- Connects a tripod leg's tube to the sheet fork that hinges it.
- Datum: the outside face of the fork's floor, 15 mm below the hinge. The floor is 1 mm thick, about 14 mm square, with a 5 mm hole in the middle. The space beyond it belongs to the hinge and must stay free.
- The leg tube is 12 mm outside and 10.5 mm inside, on the same axis.
- The tube arrives finished and can't be heated. It must be free to turn until a lug at its far end lines up.
- Loads: 86 N pressing the tube toward the fork, 9 N sideways at the hinge, and 12.5 N of pull if the tripod is lifted by one leg.
- The tripod's column passes 14 mm from the leg's axis when folded.
- 2,400 a year, for use indoors.

Because the tube can't be heated, the two joints differ. The cap is brazed to the fork first, and the tube is bonded in later.

It is turned from free-cutting brass C360 rod, 14 mm across to match the fork's floor and 12.5 mm long. A 4.8 mm tenon centres it in the 5 mm hole. The tenon is 1 mm long, so it ends flush and leaves the hinge side free.

The socket is 12.2 mm in bore and 10 mm deep. The 0.1 mm gap all round takes the adhesive and lets the tube turn in a jig. The tube stands on a 2.5 mm floor, so the 86 N goes through metal and not through the bond. In a lift the bond has π × 12 × 10 = 377 mm² for 12.5 N, which is 0.03 MPa. The wall at the mouth is 0.9 mm.

The part in OpenSCAD (millimetres):

```openscad
// Leg cap, drawn upside down: z = 0 is the outside face of the fork's floor, and z runs down the leg, away from the hinge.

$fn = 96;

TUBE_PLAY = 0.2;
BREAK = 0.3;
CAP_FLOOR = 2.5;
CAP_TENON_D = 5;
FORK_T = 1;
CAP_D = 14;
CAP_L = 12.5;
LEG_D = 12;

eps = 0.01;

module cap_body() {
    rotate_extrude()
        polygon([
            [0, 0],
            [CAP_D / 2 - BREAK, 0],
            [CAP_D / 2, BREAK],
            [CAP_D / 2, CAP_L],
            [0, CAP_L]
        ]);
}

module cap() {
    difference() {
        union() {
            cap_body();
            translate([0, 0, -FORK_T])
                cylinder(h = FORK_T + eps, d = CAP_TENON_D - TUBE_PLAY);
        }
        translate([0, 0, CAP_FLOOR])
            cylinder(h = CAP_L - CAP_FLOOR + eps, d = LEG_D + TUBE_PLAY);
    }
}

cap();
```
